This part forms the first chamber of a two-stage vane pump that must take in at least 21.4 cm³ a turn; 3,000 a year. Places (u, v) are sideways and up from the shaft; z is measured from the face on the second stage's side.

1. Rotor: 42.94 mm diameter, 31.94 mm long, on the shaft axis, with two opposed vanes 6.44 mm thick. It seals against the chamber at the top.
2. Flat plates close both ends. The way to the second stage starts at (−12, 20), at z = 0.
3. The top face lies at v = 34. An inlet pipe with a 15.9 mm foot enters it 9 mm deep at u = 21, z = 19.
4. A relief reed with a 10 mm head lies on top over u = −12, z = 5.5, held by M4 screws at u = 21 and 29.
5. Five M5 screws pass through on a 63 mm circle centred at (0, −3.5), the first at the top. Dowels of 5 mm stand at (28, −21) and (−29, −19), and a 3 mm oil gallery at (30.5, −2).

Displacement settles the bore. At 50 mm, set 3.5 mm below the shaft, it leaves 0.03 mm over the rotor at the top and traps about 410 mm² twice a turn: 26 cm³ over 32 mm. A 48 mm bore would give only about 18 cm³.

Cast iron suits vanes rubbing in oil. The block is sand cast with stock on the cut faces, then milled, bored, ground and honed. Its 32 mm thickness gives the rotor 0.06 mm of end play. The dowel holes come last, because errors in holes made piece by piece could use up the 0.03 mm over the rotor. The pump's five iron pieces are bolted up on an arbor that fills the bearings, with this block pressed down on a 43 mm ring round it, and the holes are drilled and reamed through them together. The five then stay a set.

The outline leaves at least 6.9 mm round the bore, with a small ear for the gallery. A 9 mm wide scallop, 8 mm deep, opens the chamber to the next stage, and a 6 mm hole from the top meets it for the relief reed. The inlet socket is 16 mm across and 10 mm deep, so the pipe doesn't touch its floor; a 10 mm hole goes on into the chamber.

CAD program (CadQuery, mm):

```python
"""High stator."""

from math import cos, radians, sin, sqrt
import cadquery as cq

PITCH = {3: 0.5, 4: 0.7, 5: 0.8, 6: 1}  # ISO 261 coarse
THREAD_DEPTH = {4: 9, 6: 14}
LEAD = 0.5  # lead-in chamfer
STOCK = 2  # on cast faces that are machined
INLET = (-25, 21)
BORE_D = 50
OFFSET = 3.5
DRIVE_T = 12
HIGH_T = 32
HIGH_X = -DRIVE_T - HIGH_T
STACK_TOP, STACK_W, STACK_BOTTOM, STACK_CIRCLE = 34, 72, -36, 63
STACK_SCREWS = [(STACK_CIRCLE / 2 * sin(radians(a)), STACK_CIRCLE / 2 * cos(radians(a)) - OFFSET) for a in range(0, 360, 72)]
DOWELS, DOWEL_D = [(28, -21), (-29, -19)], 5  # uneven, so that each piece fits one way
DRIVE_W = 78
PORT_U = 12
PORT_V = 20
SCALLOP_D = 9
SCALLOP_L = 8
VALVE_D = 6
RELIEF_AT = 5.5
REED_SCREWS = (21, 29)
INLET_SOCKET = 16
INLET_DEPTH = 10
INLET_BORE = 10
INLET_V = 9
OIL_V = -2
GALLERY_D = 3
GALLERY = (30.5, OIL_V)


def stack_casting(thickness):
    """The common outline of the stators, middle plate and end cover, with stock on the top face."""
    boss_r = DRIVE_W / 2 - GALLERY[0]
    boss_v = sqrt(boss_r**2 - (STACK_W / 2 - GALLERY[0]) ** 2)
    outline = (
        cq.Workplane()
        .moveTo(22, STACK_BOTTOM)
        .lineTo(STACK_W / 2, -24)
        .lineTo(STACK_W / 2, OIL_V - boss_v)
        .threePointArc((DRIVE_W / 2, OIL_V), (STACK_W / 2, OIL_V + boss_v))
        .lineTo(STACK_W / 2, STACK_TOP + STOCK)
        .lineTo(-STACK_W / 2, STACK_TOP + STOCK)
        .lineTo(-STACK_W / 2, -24)
        .lineTo(-22, STACK_BOTTOM)
        .close()
        .val()
    )
    profile = cq.Sketch().face(outline).vertices("not >Y").fillet(6)
    return cq.Workplane().placeSketch(profile).extrude(thickness, taper=1)


def stack_piece(thickness):
    machined = (
        cq.Workplane(origin=(0, STACK_TOP, 0))
        .box(2 * STACK_W, 2 * STOCK, thickness, centered=(True, False, False))
    )
    return (
        stack_casting(thickness)
        .cut(machined)
        .copyWorkplane(cq.Workplane(origin=(0, 0, thickness)))
        .pushPoints(STACK_SCREWS)
        .hole(5.5)
        .pushPoints(DOWELS)
        .hole(DOWEL_D)
        .pushPoints([GALLERY])
        .hole(GALLERY_D)
    )


def on_top(z, *places):
    return [(z, u) for u in places]


def scallop(side, z):
    """The ends of the slot along the bore's rim that opens a chamber to the transfer port."""
    return cq.Vector(side * PORT_U, PORT_V, z), cq.Vector(side * PORT_V, PORT_U, z)


HIGH_OUTLET = scallop(-1, 0)


def stator(thickness, valve_at, start, end):
    slot = (
        cq.Workplane(cq.Plane((start + end) * 0.5, end - start, (0, 0, 1)))
        .slot2D((end - start).Length + SCALLOP_D, SCALLOP_D)
        .extrude(SCALLOP_L, both=True)
    )
    return (
        stack_piece(thickness)
        .pushPoints([(0, -OFFSET)])
        .hole(BORE_D)
        .cut(slot)
        .copyWorkplane(cq.Workplane("ZX", origin=(0, STACK_TOP, 0)))
        .pushPoints(on_top(valve_at, -PORT_U))
        .hole(VALVE_D, STACK_TOP)
        .pushPoints(on_top(valve_at, *REED_SCREWS))
        .hole(4, THREAD_DEPTH[4])
        .pushPoints(on_top(valve_at, *REED_SCREWS))
        .hole(4 - PITCH[4], THREAD_DEPTH[4] + 3 * PITCH[4])
    )


high = (
    stator(HIGH_T, RELIEF_AT, *HIGH_OUTLET)
    .copyWorkplane(cq.Workplane("ZX", origin=(0, STACK_TOP, 0)))
    .pushPoints(on_top(INLET[0] - HIGH_X, INLET[1]))
    .cskHole(INLET_SOCKET, INLET_SOCKET + 2 * LEAD, 90, INLET_DEPTH)
    .pushPoints(on_top(INLET[0] - HIGH_X, INLET[1]))
    .hole(INLET_BORE, STACK_TOP - INLET_V)
)

result = high
```
